In a robot's two largest joints this part carries the gear's output to the next link. 400 are needed a year.

Datum: the face of the gear's output ring; plus is outward.

- Output ring: 132 mm diameter, eight M10 threads on a 96 mm circle.
- A cable tube with a 30 mm seat is bonded into the middle.
- Next link: a 140 mm socket, 20.5 deep, its face at +8, 176 mm outside at one joint and 160 at the other. Two opposite 12 mm dowels and twelve M6 screws enter radially at +18, the screws 18, 36 and 54° to each side of the dowels.
- A rubber V-ring on the output ring, 6.5 mm high, needs backing at −3 and cover against dust. The fixed housing ends at −10.
- Torque: 1,440 N m when the brake holds. The link must run true to the gear.

Everything here is round and must share one axis, so the hub is turned from 6061-T6 bar, with pilot recess, bore and the 160 mm rim in one chucking. The spigot that carries the link faces the other way, and is turned in a second, in soft jaws bored true to that rim.

A 3 mm deep recess centres it on the output ring. Behind that a skirt covers the V-ring and ends 1 mm from the housing. The floor is 10 mm thick and takes the M10 screws, of class 12.9, on hardened washers. At about 49 kN each and a friction of 0.1 they hold 8 × 49 × 0.1 × 48 = 1,880 N m.

The spigot is 139.9 mm across, with a wall of 11 mm for the M6 threads. If the dowels carried all the torque, each would take 1,440 / 0.14 = 10.3 kN. Over 8 mm of depth that presses with 107 MPa, which the alloy bears. Only the drill's point breaks through behind them, so its cone stops the dowel. The hub is anodised.

CAD program (OpenSCAD, mm):

```openscad
// Shoulder hub. z = 0 is the joint's own origin: the face of the gear's output ring, the brief's datum, lies at z = 84, and plus is outward in both.

$fn = 96;
eps = 0.01;

tube_seat_r = 15;
gap = 1;  // gap at the output
ring_rebate = 1;  // the greased track of its rubber ring

front = 74;
face = 92;  // where the next link seats
depth = 20;  // of the spigots
spigot_r = 70;
spigot_wall = 11;
port_screw = 6;
port_angles = [18, 36, 54];  // of the radial screws, to each side of each dowel
dowel_d = 12;
dowel_depth = 8;
hub_r = 80;
hub_floor = 10;
hub_screws = 8;
hub_screw_clear = 11;
hub_screw_r = 48;
hub_pilot = 3;  // how far the hub reaches over the reducer's output ring
v_ring_h = 6.5;  // height of its section
v_ring_fitted = 8;  // fitted width
output_r = 66;

slip = 0.1;  // play of its wide spigots
track_z = front - ring_rebate;
track_r = output_r + v_ring_h + 1;
v_ring_top = track_z + v_ring_fitted;
output_z = v_ring_top + hub_pilot;

spigot = spigot_r - slip / 2;
inside = spigot_r - spigot_wall;
floor_z = output_z + hub_floor;
top = face + depth;
skirt = front + gap;

// A turned section as plain points: [r, z, c] is a corner with a chamfer c.
function chamfered(profile) = let (n = len(profile)) [
    for (k = [0 : n - 1])
        let (p = profile[k], corner = [p[0], p[1]])
        each (len(p) == 2 ? [corner] : [
            for (q = [profile[(k + n - 1) % n], profile[(k + 1) % n]])
                let (side = [q[0], q[1]] - corner)
                corner + side * p[2] / norm(side)
        ])
];

// It is centred on the reducer's output ring, which reaches into it; its skirt covers the rubber ring.
module hub_body() {
    rotate_extrude($fn = 360)
        polygon(chamfered([
            [tube_seat_r, output_z, 0.3],
            [output_r, output_z],
            [output_r, v_ring_top, 0.3],
            [track_r, v_ring_top],
            [track_r, skirt, 0.5],
            [hub_r, skirt, 0.5],
            [hub_r, face, 0.5],
            [spigot, face],
            [spigot, top, 0.8],
            [inside, top, 0.8],
            [inside, floor_z],
            [tube_seat_r, floor_z, 0.3]
        ]));
}

module hub_screw_holes() {
    for (k = [0 : hub_screws - 1])
        rotate([0, 0, (k + 0.5) * 360 / hub_screws])
            translate([hub_screw_r, 0, output_z - 1])
                cylinder(d = hub_screw_clear, h = hub_floor + 2);
}

// Places a tool on the spigot, pointing at the axis.
module on_spigot(angle) {
    rotate([0, 0, angle])
        translate([spigot, 0, face + depth / 2])
            rotate([0, -90, 0])
                children();
}

// The radial screws that hold a spigot; they keep clear of the housing's nose.
module port_screw_holes() {
    for (side = [0, 180], s = [-1, 1], a = port_angles)
        on_spigot(side + s * a)
            translate([0, 0, -1])
                cylinder(d = port_screw, h = spigot_wall + 3);
}

// Only the drill's point breaks through behind a dowel: its cone stops the dowel, and lets the air out.
module dowel_holes() {
    drilled = dowel_depth + 1;
    for (side = [0, 180])  // on one axis, so that the spigot's play lets both find their holes
        on_spigot(side)
            rotate_extrude()
                polygon([
                    [0, -1],
                    [dowel_d / 2, -1],
                    [dowel_d / 2, drilled],
                    [0, drilled + 0.3 * dowel_d]
                ]);
}

difference() {
    hub_body();
    hub_screw_holes();
    port_screw_holes();
    dowel_holes();
}
```
